- Body-side half of a robot's right arm and fist; it also forms the shoulder's pivot.
- Datum: the shoulder axis at the arm's middle plane. x runs to the fist, y up, z toward the body.
- Pivot plate: z = 40 to 43, hole 20.3 mm. Between arm and plate lies an O-ring, 20 mm inside and 3 thick, to be squeezed by a fifth.
- Behind the plate: a 36 x 2 mm disc with a 4.5 centre hole and 3.3 holes at x = ±7.
- Torso wall at z = 35, with a 42 mm opening.
- The outer half's bosses, 6.4 across with 2.3 pilots: (85, -3), (170, -8), (255, 0), (340, 23), ending at z = -13, -13, -6, -11. A shoulder cap's boss, alike: (27, 12), z = -12.
- Holds about 1 N m by friction; takes 30 N sideways at x = 340.
- 2,000 a year; accent colours.

Half shell and pivot are one ABS moulding with 2.5 mm walls, so the shoulder needs no separate shaft.

A 40 mm seat at z = 37.6 leaves 2.4 mm for the 3 mm ring. Round it stands a rim 2 mm high, 0.4 mm short of the plate. A sideways knock brings the rim down on the plate and spares the ring. The 20 mm peg ends 0.05 mm past the plate, so the disc clamps on the peg and the arm still turns. Two pins on the peg's end key the disc to the arm, so its screw can't work loose.

The knock presses the disc's edge on the plate with 30 x 360/38 = 284 N, and so pulls the screw with 284 x 28/10 = 800 N. It bites into a long cored boss, which six ribs tie to the seat.

Five wells meet the bosses, with screws driven from the body's side. Round sockets at x = 85 and 27 locate the outer half and the cap; the fist's socket is slotted toward the shoulder, for shrinkage.

The model, in CadQuery:

```python
"""Right arm inner. It is drawn as the left one, with the brief's coordinates, and mirrored at the end: in the result the body lies toward -z."""

import math
import cadquery as cq

WALL = 2.5
FLOOR, REGISTER = 2.5, 1.5  # under a screw's head; the socket in which a boss locates
SOCKET_SLOT, WIDE_PLAY = 1, 0.9  # one round and one slotted socket place a limb's halves; wide screw holes take up their shrinkage
SMALL = 2.9
FRAME_T = 3
FRAME_HALF = 96
ARM_X = 136
ARM = [(-25, -28, 28, -28, 28, 2.4, 0), (30, -31, 31, -29, 29, 2.4, 0), (100, -35, 28, -30, 30, 2.4, 0), (165, -39, 23, -30, 30, 2.4, 0), (225, -29, 21, -24, 24, 2.2, 0), (290, -11, 27, -19, 19, 2, 0), (335, 2, 36, -17, 17, 2, 0)]
FIST = [(302, -9, 47, -24.5, 24.5, 2.3, 0), (338, -8, 54, -25, 25, 2.3, 0), (370, -5, 53, -24.5, 24.5, 2.3, 0)]
ARM_BOSSES, ARM_MEET, CAP_BOSS = [(85, -3), (170, -8), (255, 0), (340, 23)], (13, 13, 6, 11), (27, 12)
SEAT_D, PEG_D, SEAT_GAP, SEAT_RIM = 40, 20, 2.4, 2  # the gap squeezes a 3 mm O-ring by a fifth
DISC_T = 2
KEY_R = 7
KEY_D = 3


def slope(degrees):
    return math.tan(math.radians(degrees))


def polar(r, degrees):
    return r * math.cos(math.radians(degrees)), r * math.sin(math.radians(degrees))


def section(x, y0, y1, z1, n, mid, lean):
    """The outline across X at x, above mid: y0 to y1 wide at height mid, up to z1. n: 2 an ellipse, 3 full, 6 nearly square. It leans in from mid by lean, the draft."""
    y, half, high = (y0 + y1) / 2, (y1 - y0) / 2, z1 - mid
    lean = min(lean * high, 0.6 * half)
    fine = []
    for k in range(401):
        c = math.cos(k * math.pi / 400)
        rise = abs(math.sin(k * math.pi / 400)) ** (2 / n) if 0 < k < 400 else 0
        fine.append(cq.Vector(x, y + (half - lean * rise) * math.copysign(abs(c) ** (2 / n), c), mid + high * rise))
    run = [0]
    for a, b in zip(fine, fine[1:]):
        run.append(run[-1] + (b - a).Length)
    points, i = [fine[0]], 0
    for k in range(1, 12):
        s = run[-1] * k / 12
        while run[i + 1] <= s:
            i += 1
        points.append(fine[i] + (fine[i + 1] - fine[i]) * ((s - run[i]) / (run[i + 1] - run[i])))
    points.append(fine[-1])
    ways = [cq.Vector(0, -lean, way * high).normalized() * (run[-1] / 12) for way in (1, -1)]
    arch = cq.Edge.makeSpline(points, tangents=ways, parameters=list(range(13)), scale=False)
    return cq.Wire.assembleEdges([arch, cq.Edge.makeLine(cq.Vector(x, y0, mid), cq.Vector(x, y1, mid))])


def rounded(s, depth):
    """Rows that close the end s over depth with a dome."""
    x, y0, y1, z0, z1, n, mid = s
    y, out = (y0 + y1) / 2, []
    for f in (0.12, 0.2, 0.3, 0.4, 0.5, 0.6, 0.7, 0.8, 0.87, 0.93, 0.97, 0.99, 1):
        out.append((x + depth * (1 - math.sqrt(1 - f * f)), y + (y0 - y) * f, y + (y1 - y) * f, mid + (z0 - mid) * f, mid + (z1 - mid) * f, n, mid))
    return out


def even(rows):
    """Rows at even steps, on curves that pass through the given ones and never overshoot them: a loft through uneven sections bulges."""
    steps = [math.hypot(b[0] - a[0], max(abs(v - u) for u, v in zip(a[1:5], b[1:5]))) for a, b in zip(rows, rows[1:])]
    rates = [[(v - u) / h for u, v in zip(a, b)] for a, b, h in zip(rows, rows[1:], steps)]
    slopes = [rates[0], *([2 * p * q / (p + q) if p * q > 0 else 0 for p, q in zip(a, b)] for a, b in zip(rates, rates[1:])), rates[-1]]
    out, count = [], min(max(round(sum(steps) / 15), 20), 40)
    for i in range(count):
        s, k = i * sum(steps) / (count - 1), 0
        while k < len(steps) - 1 and s > steps[k]:
            s, k = s - steps[k], k + 1
        t, h = s / steps[k], steps[k]
        out.append([(1 + 2 * t) * (1 - t) ** 2 * a + t * (1 - t) ** 2 * h * p + t * t * (3 - 2 * t) * b + t * t * (t - 1) * h * q for a, b, p, q in zip(rows[k], rows[k + 1], slopes[k], slopes[k + 1])])
    return out


def laid(rows, wall, start, end, past):
    if wall:
        rate = lambda k, i: (rows[min(k + 1, len(rows) - 1)][i] - rows[max(k - 1, 0)][i]) / (rows[min(k + 1, len(rows) - 1)][0] - rows[max(k - 1, 0)][0])
        rows = [(r[0], *(r[i] + wall * math.hypot(1, rate(k, i)) * (1 if i % 2 else -1) for i in range(1, 5)), *r[5:]) for k, r in enumerate(rows)]
    for way, depth in ((1, start), (-1, end)):
        first, rest = (rows[0], rows[1:]) if way > 0 else (rows[-1], rows[-2::-1])
        first = (first[0] + way * (wall if depth else -past * bool(wall)), *first[1:])
        rows = ((rounded(first, way * max(depth - wall, 1)) if depth else [first]) + rest)[::way]
    return even(rows)


def body(rows, wall=0.0, start=None, end=None, past=1.0, draft=1.5):
    """The upper half of a smooth solid along X through rows (x, y0, y1, z0, z1, n, mid).
    start, end: the depth of the dome that closes that end inside the first or last x; None cuts it square and leaves it open.
    With wall: the room inside, which runs past an open end and reaches 1 past mid, so that a half shell is the one less the other."""
    rows = laid(rows, wall, start, end, past)
    wires = []
    for k, (x, y0, y1, z0, z1, n, mid) in enumerate(rows):
        a, b = rows[max(k - 1, 0)], rows[min(k + 1, len(rows) - 1)]
        steep = min(math.hypot(1, max(abs(b[1] - a[1]), abs(b[2] - a[2])) / (b[0] - a[0])), 4)
        wires.append(section(x, y0, y1, z1, n, mid - bool(wall), slope(draft) * steep))
    return cq.Solid.makeLoft(wires)


def post(x, y, z0, z1, d, draft=0.5):
    """A round post, d across at z0, that thickens toward z1."""
    high, base, way = abs(z1 - z0), cq.Vector(x, y, z0), cq.Vector(0, 0, z1 - z0)
    return cq.Solid.makeCone(d / 2, d / 2 + high * slope(draft), high, base, way) if draft else cq.Solid.makeCylinder(d / 2, high, base, way)


def well(x, y, end, root, screw, register=0):
    """The tube in which a screw's head lies sunk; with a register it reaches over the boss that it meets."""
    return post(x, y, end - register, root, 2 * screw + 4.2)


def well_holes(x, y, end, root, screw, register=0):
    holes = [post(x, y, end + FLOOR, root, 2 * screw + 0.8), post(x, y, end - 1, end + FLOOR + 1, screw + 0.4, 0)]
    return holes + [post(x, y, end, end - 2 * register, 2.2 * screw + 0.2, 1)] if register else holes


def slotted_socket(x, y, end, screw, toward):
    """A socket under a well, in which a boss may lie nearer to or farther from the point toward."""
    plane = cq.Plane(origin=(x, y, end), xDir=(toward[0] - x, toward[1] - y, 0), normal=(0, 0, 1))
    d = 2.2 * screw + 0.2
    wide = d + 2 * 2 * REGISTER * slope(1)
    return (
        cq.Workplane(plane)
        .slot2D(SOCKET_SLOT + d, d)
        .workplane(offset=-2 * REGISTER)
        .slot2D(SOCKET_SLOT + wide, wide)
        .loft(ruled=True)
    )


def rib(a, b, top, root, thick=1.2, draft=0.5):
    """A rib from a to b that thickens from its top to its root."""
    a, b = cq.Vector(*a, 0), cq.Vector(*b, 0)
    along = (b - a).normalized()
    across = cq.Vector(-along.y, along.x, 0)
    ring = lambda z, more: cq.Wire.makePolygon([p + along * (more * e) + across * ((thick / 2 + more) * s) + cq.Vector(0, 0, z) for p, e, s in ((a, -1, -1), (b, 1, -1), (b, 1, 1), (a, -1, 1))], close=True)
    return cq.Solid.makeLoft([ring(top, 0), ring(root, abs(root - top) * slope(draft))], True)


def group(shapes):
    return cq.Workplane().add(shapes)


SEAT_Z, PEG_Z = ARM_X - FRAME_HALF - SEAT_GAP, ARM_X - FRAME_HALF + FRAME_T + 0.05
CAP_MEET = -12


def arm_skin(wall):
    return (
        cq.Workplane(obj=body(ARM, wall, start=26))
        .union(body(FIST, wall, start=24, end=24))
        # seat and peg of the shoulder
        .union(group([post(0, 0, SEAT_Z - wall, 2, SEAT_D - 2 * wall, 1), post(0, 0, PEG_Z - wall, SEAT_Z - wall - 1, PEG_D - 2 * wall - 0.1)]))
    )


ARM_WELLS = [*[(x, y, -meet) for (x, y), meet in zip(ARM_BOSSES, ARM_MEET)], (*CAP_BOSS, CAP_MEET)]
at_shoulder, *others, at_fist, for_cap = ARM_WELLS


def wells(root):
    return [well(*at, root, SMALL, 0 if at in others else REGISTER) for at in ARM_WELLS]


room = (
    arm_skin(WALL)
    .cut(group(wells(34) + [rib((x, -45), (x, 45), 8, 34) for x in (125, 210)] + [post(0, 0, PEG_Z - 17, PEG_Z, 8.6)]))
    .cut(group([rib(polar(3, a), polar(SEAT_D / 2 - 1.5, a), PEG_Z - 16, PEG_Z) for a in range(0, 360, 60)]))  # tie the peg to the seat
)

# this rim takes a sideways push off the O-ring
rim = cq.Workplane("XY", origin=(0, 0, SEAT_Z)).circle(SEAT_D / 2).circle(SEAT_D / 2 - 2).extrude(SEAT_RIM)

half = (
    arm_skin(0)
    .cut(room)
    .union(group(wells(0)))
    .union(rim)
    .union(group([post(x, 0, PEG_Z + DISC_T - 0.2, PEG_Z - 1, KEY_D) for x in (-KEY_R, KEY_R)]))
    .cut(group([hole for at in ARM_WELLS for hole in well_holes(*at, 34, SMALL, REGISTER if at in (at_shoulder, for_cap) else 0)] + [post(0, 0, PEG_Z, PEG_Z - 18, 3.4, -0.6)]))
    .cut(group([post(x, y, z, z + FLOOR, SMALL + WIDE_PLAY, 0) for x, y, z in (*others, at_fist)]))
    .cut(slotted_socket(*at_fist, SMALL, at_shoulder))
)

result = half.mirror("XY")
```
